- Holds the gearmotor that drives a toothed belt along a robot arm.
- Datum: the output axis and the face the reducer stands on; x points to the column.
- Two beams run along x, their inner faces at y = ±107.2. The arm's root plate is at x = 133.7.
- Reducer, on top: 80 mm across, with a centring nose 60 mm in diameter and 3 long, and four M6 threads on a 70 mm circle.
- Pulley, below: a 50 mm hub reaches up to 4 mm under the datum face. The belt pulls with up to 1,400 N on top of its pretension, 35 mm below that face.
- A cable tray's post takes an M6 screw at x = 80, y = 90.
- A trolley stop stands on it from x = -65 to -49 and y = -97 to -47, and takes 3.6 kN, 68 mm up.
- The trolley's furthest reaching part at this height, the stem of its sensor bar, comes to x = -115, and if the trolley runs into its stop, to -83.
- 60 a year.

The reducer needs a stiff floor between two beams, with its pulley hanging beneath. A flat plate of 9.5 mm S235 does that. It is laser cut to the full 214.4 mm between the beams and welded to them and to the root plate, so three edges carry the belt's pull.

It runs from the root plate to x = -75, just far enough to carry the trolley stop and still 8 mm short of the trolley's sensor bar if the trolley runs into that stop. The stop's foot comes within 10 mm of one beam, which takes much of its tipping moment; the plate's local bending there still needs a test.

A 53 mm hole lets the pulley's hub rise into the plate with 1.5 mm round it, which keeps the belt close to the reducer's bearing. Round this hole a 60 mm seat is bored 4 mm deep for the reducer's nose. Four 6.6 mm holes take its screws from below, and a fifth the tray post's.

CAD program (CadQuery, mm):

```python
"""Drive bridge."""

import cadquery as cq

T10 = 9.53
T16 = 15.88
CLEAR = {3: 3.4, 4: 4.5, 5: 5.5, 6: 6.6, 8: 9, 10: 11, 12: 13.5, 16: 16.5}
REACH_GEAR_PILOT = 60
REACH_GEAR_CIRCLE = 70
PILOT_DEPTH = 4
COLUMN = 298.45
HALF = COLUMN / 2
LIFT_RAIL_TOP = 55
LIFT_PAD_T = 12.4
CARRIAGE_X = -HALF - LIFT_PAD_T - LIFT_RAIL_TOP
CARRIAGE_T = 18.75
ROOT_X = CARRIAGE_X - CARRIAGE_T
BEAM_W = 50.8
ARM_HALF = 158
BEAM_X = ROOT_X - T16
GAP_HALF = ARM_HALF - BEAM_W
ROOT_BRIDGE = (-460, BEAM_X)
DRIVE_X = -385
PULLEY_HUB_D = 50
TRAY_POSTS = [(-2145, 90), (-305, 90)]

bridge = (
    cq.Workplane("XY")
    .center(sum(ROOT_BRIDGE) / 2 - DRIVE_X, 0)
    .rect(ROOT_BRIDGE[1] - ROOT_BRIDGE[0], 2 * GAP_HALF)
    .extrude(-T10)
    .faces(">Z")
    .workplane(origin=(0, 0, 0))
    .cboreHole(PULLEY_HUB_D + 3, REACH_GEAR_PILOT, PILOT_DEPTH)
    .faces(">Z")
    .workplane(origin=(0, 0, 0))
    .polarArray(REACH_GEAR_CIRCLE / 2, 45, 360, 4)
    .hole(CLEAR[6])
    .faces(">Z")
    .workplane(origin=(0, 0, 0))
    .pushPoints([(TRAY_POSTS[1][0] - DRIVE_X, TRAY_POSTS[1][1])])
    .hole(CLEAR[6])
)

result = bridge
```
